- Where it goes: over the eyepiece and upper back of an aluminium diving housing. It cushions the diver's mask, guards the paint, and keeps the eyepiece glass in place in air.
- Datum: distances behind the shells' joint, heights above the ground.
- Eyepiece: a 49 mm round tube whose end is centred 83 mm back and 200 mm high. Its axis rises 22° to the rear.
- Glass: 40 mm, flush with the tube's end. The view through it is 33 mm wide and must stay clear.
- Shell: the top falls from 196 mm high at 20 back to 190 at 68, where the back is. Half width goes from 55.5 to 51.
- A buckle 40 mm wide lies on top as far as 30 mm back. A fingertip needs a 19 mm round space behind it, centred 33 mm back.
- Sea water, sun, knocks on deck.
- 1,500 a year.

Soft contact, sun and salt water together point to EPDM rubber, moulded in one piece and bonded on.

The eyecup is 62 mm square with 20 mm corners, for a mask to rest against. It stands 5 mm beyond the tube's end, so the mask never meets metal or glass. The opening is 35 mm at the glass and flares outward at 35°. It stays 1 mm outside the 33 mm view all round, yet its lip overlaps the 40 mm glass by 2.5 mm and holds it in. Water pressure only pushes the glass inward, so the lip needs no strength at depth.

From the cup a hood runs down the tube, about 3 mm thick at its flats, and blends into a skirt over the shell. The skirt is 2.5 mm thick at sides and back, and up to 4 mm on top. It stops at 164 mm height.

A 41 mm wide cutout clears the buckle, with a 19 mm round bay behind it for the fingertip.

The part in CadQuery (millimetres):

```python
"""Rear protector."""

from math import cos, radians, sin, tan
import cadquery as cq

RIM = (0, 62, 35, 198, 11.5)
BAND_ROW = (13, 61.5, 35.5, 197.5, 11.5)
REAR_ROWS = [(20, 55.5, 39, 196, 7), (68, 51, 49, 190, 6)]
FLAT, CREASE_Z, WAIST_Z = 31, 71, 128  # half width of the flat bottom; heights of the chamfer's edge and the widest line
REAR_GLASS = (40, 5, 43.2, 3.5, 33)  # diameter, thickness, bore and depth of the ring's seat, clear bore, for a JIS S40 ring
EYE_TILT = 22
EYE = cq.Plane(origin=(0, 88, 202), xDir=(1, 0, 0), normal=(0, cos(radians(EYE_TILT)), sin(radians(EYE_TILT))))
EYE_END, EYE_TUBE_D, EYE_TUBE_L = -5, 49, 72  # the cast tube under the protector
SKIRT_ROWS = [(18, 58, 37, 200, 7), (70.5, 53.5, 47, 192.5, 5.5)]
SKIRT = [(21, 240), (27, 164), (100, 164), (100, 240)]
HOOD, HOOD_ROOT, EYECUP, EYECUP_L = (55, 19), (57.5, 28.5), (62, 20), 13  # side and corner radius
BUCKLE = (0, 0, 201)
PAD_W, PAD_L = 40, 29
FINGER_Y = 33
FINGER_R = 9


def shell_outline(row):
    y, w, z0, z1, fall = row
    side = [(FLAT, z0), (w - 5, CREASE_Z), (w + 1, WAIST_Z), (w - 0.8 * fall, z1 - fall)]
    radii = [12, 12, 150, 25]
    corners = [cq.Vector(x, y, z) for x, z in [*side, (0, z1 + fall / 6), *[(-x, z) for x, z in side[::-1]]]]
    face = cq.Face.makeFromWires(cq.Wire.makePolygon(corners, close=True))
    for corner, radius in zip(corners, radii + [80] + radii[::-1]):
        vertex = min(face.Vertices(), key=lambda v: (v.Center() - corner).Length)
        face = face.fillet2D(radius, [vertex])
    return face.outerWire()


def hull(rows, end_radius):
    """A ruled shell through the rows, rounded at its rear end."""
    solid = cq.Solid.makeLoft([shell_outline(row) for row in rows], True)
    return cq.Workplane(obj=solid).faces(">Y").edges().fillet(end_radius)


def rounded_square(side, radius):
    return cq.Sketch().rect(side, side).vertices().fillet(radius)


def rear_outside():
    tube = cq.Solid.makeCone(
        EYE_TUBE_D / 2,
        EYE_TUBE_D / 2 + EYE_TUBE_L * tan(radians(1.2)),
        EYE_TUBE_L,
        pnt=EYE.toWorldCoords((0, 0, EYE_END)),
        dir=EYE.zDir * -1,
    )
    return hull([RIM, BAND_ROW, *REAR_ROWS], 10).union(cq.Workplane(obj=tube))


# its flats run out to a point at the round root
hood = (
    cq.Workplane(EYE)
    .placeSketch(
        rounded_square(*HOOD).moved(cq.Location((0, 0, -EYECUP_L / 2))),
        rounded_square(*HOOD_ROOT).moved(cq.Location((0, 0, -EYECUP_L / 2 - EYE_TUBE_L))),
    )
    .loft()
)

cup = (
    cq.Workplane(EYE)
    .placeSketch(rounded_square(*EYECUP))
    .extrude(-EYECUP_L)
    .faces(cq.selectors.ParallelDirSelector(EYE.zDir))
    .edges()
    .fillet(2.5)
)

buckle_gap = cq.Workplane(origin=BUCKLE).box(PAD_W + 1, 2 * (PAD_L + 1.5), 40)
finger_gap = cq.Workplane(origin=BUCKLE).center(0, FINGER_Y).circle(FINGER_R + 0.5).extrude(20)

eye_opening = (
    cq.Workplane(EYE)
    .workplane(offset=EYE_END)
    .circle(REAR_GLASS[4] / 2 + 1)
    .extrude(6, taper=-35)
)

result = (
    hull(SKIRT_ROWS, 11)
    .union(hood)
    .intersect(cq.Workplane("YZ").polyline(SKIRT).close().extrude(70, both=True))
    .union(cup)
    .cut(buckle_gap)
    .cut(finger_gap)
    .cut(rear_outside())
    .cut(eye_opening)
)
```
